- Bearing for one side of a camera's tilting head, with a cable running through it. It also ends the tilt at 15 degrees down and 80 up.
- Datum: tilt axis; distances outward from the head's middle. Up and down are as the camera stands on its base; in use it hangs from a ceiling.
- Head: a 14 mm bore through its side wall, ending 29.9 out. Two ribs inside, 1.2 thick, start 19.7 out. With the head level, one lies 8.8 above the axis and ends 3 behind it; the other lies 8.8 below and ends 4 in front.
- Fixed arm: socket 11.6 across from 30.15 to 33.4, with three keyways 2.5 wide to 6.65 radius, at 90 (straight up), 225 and 315 degrees. Ledges fore and aft face outward at 32.1. A channel for the cable, 5 wide with its floor 31.8 out, runs down from the axis.
- It goes in from inside the head, without tools or screws.
- A plug of 7 x 2.8 mm must pass. The cable, 1.8 mm thick, then turns down the arm.
- 0.5 N m at the stop. 50,000 a year.

One piece has to turn, stop, snap and pass a plug. Acetal slides on ABS and bends without cracking; injection moulding forms it all at once.

- The journal is 13.6 to 13.8 mm across, tapered for draft, and runs in the head's bore.
- A fan 2.4 mm thick, 20 mm out, is cut to two flats that meet the ribs squarely at each end of tilt. The force is 0.5/0.0088 = 57 N, or 20 MPa on the rib's end.
- Three keys on the 11.5 mm spigot pass the torque to the arm.
- Two fingers, 3 mm wide and about 1 thick, carry barbs that hook by 0.4 mm in the middle. The barbs are flat across and the socket is round, so their corners must give 6.2 - √(5.8² - 1.44²) = 0.58 mm to pass. Over 5.1 mm they strain 1.5 x 1 x 0.58/5.1² = 3.3 %, which acetal takes.
- The bore is at least 8.9 mm, for a plug 7.5 across corners. It is flared inside, and a 4 mm notch at the outer end lets the cable turn down.

The part in CadQuery (millimetres):

```python
"""Idle bush. Hollow for the harness. z is the tilt axis, outward from the head's middle; x points to the rear, y up."""

import math
import cadquery as cq

DRAFT = 0.7
RUN, FIT = 0.3, 0.1  # play of moulded fits that run, and of those that only locate
TILT_RANGE = (-15, 80)
SOCKET_D = 11.6
SOCKET_Y = (30.15, 33.4)
KEY_W, KEY_R, KEY_ANGLES = 2.5, 6.65, (90, 225, 315)  # its keyways
CABLE_NOTCH = 5
BUSH_D, BUSH_BORE, BUSH_Y = 14, 9.2, 20  # BUSH_Y: its inner end
FINGER_W, FINGER_SLIT, FINGER_Y = 3, 1, (27.2, 32.3)  # snap fingers, from root to barb
FINGER_FACE, FINGER_BARB = 5.5, 0.7
FAN_R, FAN_T = 10.5, 2.4  # tilt stop
FAN_RIB_ENDS = (-3, 4)


def lean(length, angle=DRAFT):
    return length * math.tan(math.radians(angle))


def turned(profile):
    """A profile of radius and height, revolved about z."""
    return cq.Workplane("XZ").polyline(profile).close().revolve(360, (0, 0), (0, 1))


def keyed_spigot(play):
    """Round with three keys, which clock a bush and carry the stop's torque; a spigot is smaller by its play."""
    shoulder, tip = SOCKET_Y
    base = cq.Workplane("XY", origin=(0, 0, shoulder))
    spigot = base.circle((SOCKET_D - play) / 2).extrude(tip - shoulder)
    for angle in KEY_ANGLES:
        key = (
            base.transformed(rotate=(0, 0, angle))
            .center(SOCKET_D / 2, 0)
            .rect(SOCKET_D, KEY_W - play)
            .extrude(tip - shoulder)
        )
        spigot = spigot.union(key)
    return spigot.intersect(base.circle(KEY_R - play / 2).extrude(tip - shoulder))


def bush_blank(side):
    """Journal for the head, a fan that ends its tilt both ways, and a keyed spigot with two snap fingers."""
    (shoulder, tip), (root, barb), radius = SOCKET_Y, FINGER_Y, (BUSH_D - RUN) / 2

    base = cq.Workplane("XY", origin=(0, 0, BUSH_Y))
    fan = base.circle(FAN_R).extrude(FAN_T, taper=DRAFT)
    for tilt, end in zip(TILT_RANGE, FAN_RIB_ENDS):
        heading = tilt if side < 0 else 180 - tilt
        fan = fan.intersect(
            base.transformed(rotate=(0, 0, heading))
            .center(end + FAN_R, 0)
            .rect(2 * FAN_R, 3 * FAN_R)
            .extrude(FAN_T, taper=DRAFT)
        )

    slim = lean(shoulder - BUSH_Y) / 2
    journal = turned([(0, BUSH_Y), (radius + slim, BUSH_Y), (radius - slim, shoulder), (0, shoulder)])
    spigot = keyed_spigot(FIT).faces(">Z").edges().chamfer(0.3)
    slot = (
        cq.Workplane("YX", origin=(0, 0, tip))
        .rect(FINGER_W + 2 * FINGER_SLIT, 2 * BUSH_D)
        .extrude(tip - root, taper=DRAFT)
    )

    finger = [(BUSH_BORE / 2 - 1, root), (FINGER_FACE, root), (FINGER_FACE, barb), (FINGER_FACE + FINGER_BARB, barb), (FINGER_FACE + FINGER_BARB, barb + 0.15),
              (FINGER_FACE - 0.1, tip), (BUSH_BORE / 2 - 1, tip)]
    flanks = [(-FINGER_W / 2, root), (FINGER_W / 2, root), (FINGER_W / 2 - lean(tip - root), tip), (lean(tip - root) - FINGER_W / 2, tip)]
    snap = (
        cq.Workplane("XZ").polyline(finger).close().extrude(FINGER_W, both=True)
        .intersect(cq.Workplane("YZ").polyline(flanks).close().extrude(BUSH_D, both=True))
    )
    return fan.union(journal).union(spigot).cut(slot).union(snap).union(snap.mirror("YZ"))


bore = turned([(0, BUSH_Y), (BUSH_BORE / 2 + 0.6, BUSH_Y), (BUSH_BORE / 2 - lean(12), BUSH_Y + 0.7), (BUSH_BORE / 2, SOCKET_Y[1]), (0, SOCKET_Y[1])])
notch = (
    cq.Workplane("YX", origin=(0, 0, SOCKET_Y[1]))
    .center(-SOCKET_D / 2, 0)
    .rect(SOCKET_D, CABLE_NOTCH - 1)
    .extrude(SOCKET_Y[1] - SOCKET_Y[0] - 0.5, taper=DRAFT)
)

result = bush_blank(1).cut(bore).cut(notch)
```
